Main pivot for the moving jaw of locking clamp pliers.

- It joins two handle cheeks, each 2.5 mm thick with a 7.1 mm hole. Their outer faces are 13.5 mm apart.
- Between them turns a jaw 8 mm thick with a 7.2 mm hole, through nearly 70°.
- The fixed jaw's tang is brazed between the cheeks beside the pivot and holds them 8.5 mm apart.
- The load is 8.8 kN across the pivot with the pliers locked, without lasting bend.
- The joint is permanent. It must not pinch the cheeks onto the jaw, and nobody adjusts it at assembly.
- Heads are exposed to hands, damp and weld spatter, and should have no sharp edges.
- One per tool, 100,000 a year.

Each cheek takes half the load, 4.4 kN. Its centre is 3.5 mm outside the centre of the load on each half of the jaw. That bends a 7 mm shank with 15.4 N·m, or about 455 MPa, too much to trust to soft heading wire.

So the rivet is cold headed in 23MnB4 and its shank induction hardened, while the tail stays soft enough to form. It is nickel plated before assembly.

The second head is spun over to a depth stop, which sets the head's height. The plain shank has no shoulder to hold the cheeks apart; the tang does that. Its 8.5 mm and the two cheeks fix the grip at 13.5 mm, which leaves the jaw 0.25 mm free on each side without any feel from the operator. Both heads are low domes, 10 mm across and 2.2 mm high. They cover the holes with about 1.5 mm all round and leave nothing for a hand to catch on.

CAD program (OpenSCAD, mm):

```openscad
// Jaw rivet.

$fn = 96;

JAW_T = 8;
SIDE_PLAY = 0.25;
FIXED_SHEET = 2.5;
CHEEK = JAW_T / 2 + SIDE_PLAY + FIXED_SHEET;
JAW_RIVET = [7, 10, 2.2, 2 * CHEEK];
DOME_STEPS = 24;

module make_rivet(d, head, high, grip) {
    top = grip / 2 + high;
    dome_r = (pow(head / 2, 2) + pow(high, 2)) / (2 * high);
    dome_angle = asin(head / 2 / dome_r);
    dome = [
        for (i = [0 : DOME_STEPS])
            let (a = dome_angle * i / DOME_STEPS)
            [dome_r * sin(a), top - dome_r * (1 - cos(a))]
    ];
    upper = concat(dome, [[d / 2, grip / 2]]);
    lower = [
        for (i = [len(upper) - 1 : -1 : 0])
            [upper[i][0], -upper[i][1]]
    ];

    rotate_extrude()
        polygon(concat(upper, lower));
}

make_rivet(JAW_RIVET[0], JAW_RIVET[1], JAW_RIVET[2], JAW_RIVET[3]);
```
